The top of a sweeper's nose, a 3 mm ABS shell, has to be held to the steel frame behind it. Measured from the shell's inner face on the centre line, at the height of the joint, the inside is an arc of radius 1,197 mm that runs into corners of radius 107 mm, centred 233 mm out and 132 mm back. The shell leans inward as it rises, by up to 1.9 mm in 10 mm. Two upright steel tabs, 4 mm thick with 5.5 mm holes, stand 278 mm to each side, their front faces 109 mm back. People lean on the nose, and it sees sun and frost; 200 are needed a year.

ABS suits the joint because the shell is ABS too. A steel rib 650 mm long would part from it by about 1.5 mm over 30 °C and work at the bond. The rib is routed from 10 mm sheet as a band about 26 mm wide that follows the shell's inside. A laser would melt and char ABS this thick, and the fumes hold hydrogen cyanide.

Its outline is that of the shell at the rib's upper face, where the shell is narrowest. The wedge below, up to 1.9 mm, is filled by the adhesive. Two arms, 20 mm wide, run straight back to the tabs.

Their ends have 3.3 mm pilot holes, 17 mm deep, for tapping screws driven from behind. A 4.2 × 16 screw through the 4 mm tab bites 12 mm and does not bottom. The 10 mm thickness leaves over 3 mm of plastic above and below the hole.

The part in build123d (millimetres):

```python
"""Upper rib. Two arms reach back to the steel tabs.

The nose points to -y. y = 0 lies 67 mm ahead of the shell's inner face on the centre line, z = 0 at half the rib's thickness.
"""

from math import asin, atan2, cos, degrees, dist, radians, sin, sqrt, tan
from build123d import *

WAIST = 340
HALF = 400
LEAN = 3
NOSE = 12
TAIL = 1275
NOSE_R, CORNER_R, SIDE_R, TAIL_R, RAKE_R = 1200, 110, 3000, 70, 3000
SIDE_FROM = 600
SHELL = 3
BOND = 0.1
RIB_T = 10
UPPER_RIB = (278, 893)
TAB_Y = 176
PILOT_DEEP = 17
SIDES = (1, -1)


def level(z):
    return Plane.XY.offset(z)


def polar(r, angle, about=(0, 0)):
    return about[0] + r * cos(radians(angle)), about[1] + r * sin(radians(angle))


def outline(corners):
    """A face through corners (u, v) or (u, v, radius)."""
    runs = []
    for before, here, after in zip([corners[-1], *corners], corners, [*corners[1:], corners[0]]):
        p = Vector(*here[:2])
        if len(here) < 3 or not here[2]:
            runs.append([p])
            continue
        a, b = (Vector(*before[:2]) - p).normalized(), (Vector(*after[:2]) - p).normalized()
        half = radians(a.get_angle(b)) / 2
        runs.append([p + a * here[2] / tan(half), p + (a + b).normalized() * here[2] * (1 / sin(half) - 1), p + b * here[2] / tan(half)])
    edges = []
    for run, then in zip(runs, [*runs[1:], runs[0]]):
        if len(run) == 3:
            edges.append(Edge.make_three_point_arc(*run))
        if (then[0] - run[-1]).length > 1e-6:
            edges.append(Edge.make_line(run[-1], then[0]))
    face = Face(Wire(edges))
    return face if face.normal_at().Z > 0 else -face


def oblong(u0, u1, v0, v1, r=0):
    return outline([(u0, v0, r), (u1, v0, r), (u1, v1, r), (u0, v1, r)])


def prism(sketch, plane, depth, mode=Mode.ADD, taper=0):
    """Extrudes a sketch from a plane, in the piece that is being built."""
    return extrude(plane * sketch, depth, dir=plane.z_dir, taper=taper, mode=mode)


def sheet(sketch, t):
    """A flat blank, half its thickness to each side of z = 0."""
    prism(sketch, level(-t / 2), t)


def cut_out(sketch):
    prism(sketch, level(-20), 40, Mode.SUBTRACT)


def sag(run, radius):
    return radius - sqrt(radius**2 - run**2)


def inward(z):
    return max(z - WAIST, 0) * tan(radians(LEAN))


def nose_y(x, z=WAIST):
    return NOSE + sag(max(z - WAIST, 0), RAKE_R) + sag(x, NOSE_R)


def plan(z, inset=0, tail=TAIL):
    """The body's outline seen from above at height z: tangent arcs for nose, corners and flanks."""
    half = HALF - inward(z)
    front, side = (0, nose_y(0, z) + NOSE_R), (half - SIDE_R, SIDE_FROM)
    a, b, c = NOSE_R - CORNER_R, SIDE_R - CORNER_R, dist(front, side)
    first = degrees(atan2(side[1] - front[1], side[0]) - asin((a * a + c * c - b * b) / (2 * a * c))) + 90
    corner, rear = polar(a, first, front), (half - TAIL_R, tail - TAIL_R)
    second = degrees(atan2(corner[1] - side[1], corner[0] - side[0]))

    def arc(centre, r, start, end):
        return Edge.make_three_point_arc(*(polar(r - inset, angle, centre) for angle in (start, (start + end) / 2, end)))

    left = [arc(corner, CORNER_R, first, second), arc(side, SIDE_R, second, 0), Edge.make_line((half - inset, SIDE_FROM), (half - inset, rear[1])), arc(rear, TAIL_R, 0, 90)]
    back = Edge.make_line((rear[0], tail - inset), (-rear[0], tail - inset))
    return Face(Wire([arc(front, NOSE_R, -180 - first, first), *left, back, *[e.mirror(Plane.YZ) for e in reversed(left)]]))


def rib(top, end):
    sheet(plan(top, SHELL + BOND), RIB_T)
    cut_out(plan(top, SHELL + 26))
    cut_out(oblong(-HALF, HALF, end, TAIL))


x, top = UPPER_RIB[0], UPPER_RIB[1] + RIB_T / 2
with BuildPart() as p:
    rib(top, 150)
    for s in SIDES:
        sheet(oblong(s * x - 10, s * x + 10, 0, TAB_Y) & plan(top, SHELL + 10), RIB_T)
        pilot = outline([(0, 0), (1.65, 0), (1.65, 1 - PILOT_DEEP), (0, -PILOT_DEEP)])
        revolve(Pos(s * x, TAB_Y) * pilot, Axis((s * x, 0, 0), (0, 1, 0)), mode=Mode.SUBTRACT)

result = p.part
```
